- Covers the lower half of two toothed wheels in a hand winch, to keep fingers and grass out.
- Datum: the wheels' axis, x along the frame. The wheels are 75 mm across and 33 mm over their outer faces.
- It fits outside two frame straps, 25 mm high and centred on the axis, with outer faces 54 mm apart. M8 bolts pass through at x = -56, 0 and 56 mm.
- A release trigger stands out at the +x end, 72 to 86 mm from the axis and 14 to 24 mm below it. A finger pushes it up from below.
- One side needs a flat for a 74 × 21 mm label, below the strap.
- It carries no working load, but is dropped and dragged outdoors in mud.
- 50,000 a year.

With no working load, thin sheet will do: 1.2 mm DC01, folded to a U in a progressive die, tumbled and zinc plated. The inside is 54 mm wide, so the sides lie flat on the straps and the three frame bolts hold them through 8.5 mm holes.

The floor's inner face is 39.8 mm below the axis, 2.3 mm clear of the teeth. It is 106 mm long and so runs 15.5 mm past the wheels at each end. The sides are 134 mm long, which leaves 11 mm beyond the outer bolts, and they slope in to the shorter floor. Both ends stay open: mud falls out, and a finger reaches the trigger.

Between the strap's lower edge and the bend there are 26 mm of flat side, enough for the 21 mm label. The exposed corners are rounded to 10 mm.

CAD program (FreeCAD, mm):

```python
"""Guard."""

import FreeCAD as App
import Part
from FreeCAD import Vector

M8_HOLE = 8.5
BAR_ROUND = 10
FRAME_T = 4.5
FRAME_GAP = 45
BOLT_PITCH = 56
GUARD_T, GUARD_DEPTH, GUARD_TOP, GUARD_L, GUARD_FLOOR, GUARD_KNEE, GUARD_WAIST = 1.2, 41, 11, 134, 106, -33, -14
GUARD_W = FRAME_GAP + 2 * FRAME_T + 2 * GUARD_T
FRAME_BOLTS = -BOLT_PITCH, 0, BOLT_PITCH


def edges_along(shape, axis):
    return [
        e for e in shape.Edges
        if isinstance(e.Curve, Part.Line) and abs(e.Curve.Direction.dot(axis)) > 0.999
    ]


def channel(side, width, depth, thickness, radius):
    """Sheet folded to a U: a web with its outside at y = -depth, and two sides that start where the bends end."""
    outside = side.extrude(Vector(0, 0, width))
    outside.translate(Vector(0, 0, -width / 2))
    corners = [e for e in edges_along(outside, Vector(0, 0, 1)) if e.CenterOfMass.y > -depth + 0.01]
    outside = outside.makeFillet(BAR_ROUND, corners)
    bends = [e for e in edges_along(outside, Vector(1, 0, 0)) if e.CenterOfMass.y < -depth + 0.01]
    outside = outside.makeFillet(radius + thickness, bends)

    inside = Part.makeBox(
        GUARD_L,
        depth + GUARD_TOP,
        width - 2 * thickness,
        Vector(-GUARD_L / 2, thickness - depth, thickness - width / 2),
    )
    bends = [e for e in edges_along(inside, Vector(1, 0, 0)) if e.CenterOfMass.y < thickness - depth + 0.01]
    inside = inside.makeFillet(radius, bends)
    return outside.cut(inside)


def guard_fold():
    half, floor = GUARD_L / 2, GUARD_FLOOR / 2
    right = [(floor, -GUARD_DEPTH), (floor, GUARD_KNEE), (half, GUARD_WAIST), (half, GUARD_TOP)]
    left = [(-x, y) for x, y in reversed(right)]
    points = [Vector(x, y, 0) for x, y in right + left]
    side = Part.Face(Part.makePolygon(points + points[:1]))
    return side, GUARD_W, GUARD_DEPTH, GUARD_T, GUARD_T


bolt_holes = [
    Part.makeCylinder(M8_HOLE / 2, 2 * GUARD_W, Vector(x, 0, -GUARD_W))
    for x in FRAME_BOLTS
]

result = channel(*guard_fold()).cut(bolt_holes)
Part.show(result)
```
